Three motor leads run along the top of each arm of a drone, right under the propeller. This part keeps them flat on the arm and guards them from branches and stones.

- Leads: silicone-insulated, 2.8 mm across, side by side at 3 mm pitch. They are threaded through before the part is fixed.
- The arm's top is flat, carbon-fibre epoxy, and 15 to 17 mm wide.
- Free length on the arm: 95 mm, between a tape wrap and a shrink sleeve.
- At 60 A the leads shed about 8 W inside it, in the propeller's wash; they may run 50 K above air of up to 40 °C.
- No hole may be made in the arm.
- 48,000 a year.

The section never changes along the length, so a sawn piece of extruded profile does the job: one simple die, then a cut every 84 mm. That leaves 11 mm of the free length.

Polycarbonate stands knocks, and it keeps its shape at the 90 °C that the leads may reach on a hot day. That temperature is an estimate still to be tested.

The flat tube is 11 mm wide and 4.8 mm high with walls of 0.8 mm. Inside it measures 9.4 × 3.2 mm. The three leads take 8.8 × 2.8 mm, so they can be pushed through with 0.6 and 0.4 mm to spare. A closed tube holds the leads in order while it is being stuck down, which an open channel would not.

Its flat underside gives the adhesive nearly the full 11 mm, without any hole in the arm. The upper corners are rounded to 2 mm.

The model, in build123d:

```python
"""Lead cover."""

from build123d import *

COVER_L = 84
COVER_W = 11
COVER_H = 4.8
COVER_WALL = 0.8


def outline(corners):
    """A face through corners (x, y) or (x, y, radius)."""
    face = Face(Wire.make_polygon([c[:2] for c in corners]))
    for x, y, *radius in corners:
        if radius and radius[0]:
            face = face.fillet_2d(radius[0], [face.vertices().sort_by_distance((x, y, 0))[0]])
    return face if face.normal_at().Z > 0 else -face


def cover_section():
    """The flat tube that guards three motor leads; its underside lies on y = 0."""
    with BuildSketch() as section:
        for inset, mode in ((0, Mode.ADD), (COVER_WALL, Mode.SUBTRACT)):
            add(outline([(y * (COVER_W / 2 - inset), z, r) for y, z, r in (
                (1, inset, 0.4), (1, COVER_H - inset, 2 - inset), (-1, COVER_H - inset, 2 - inset), (-1, inset, 0.4))]), mode=mode)
    return section.sketch.face()


with BuildPart() as cover:
    extrude(Plane.YZ * cover_section(), amount=COVER_L)

result = cover.part
```
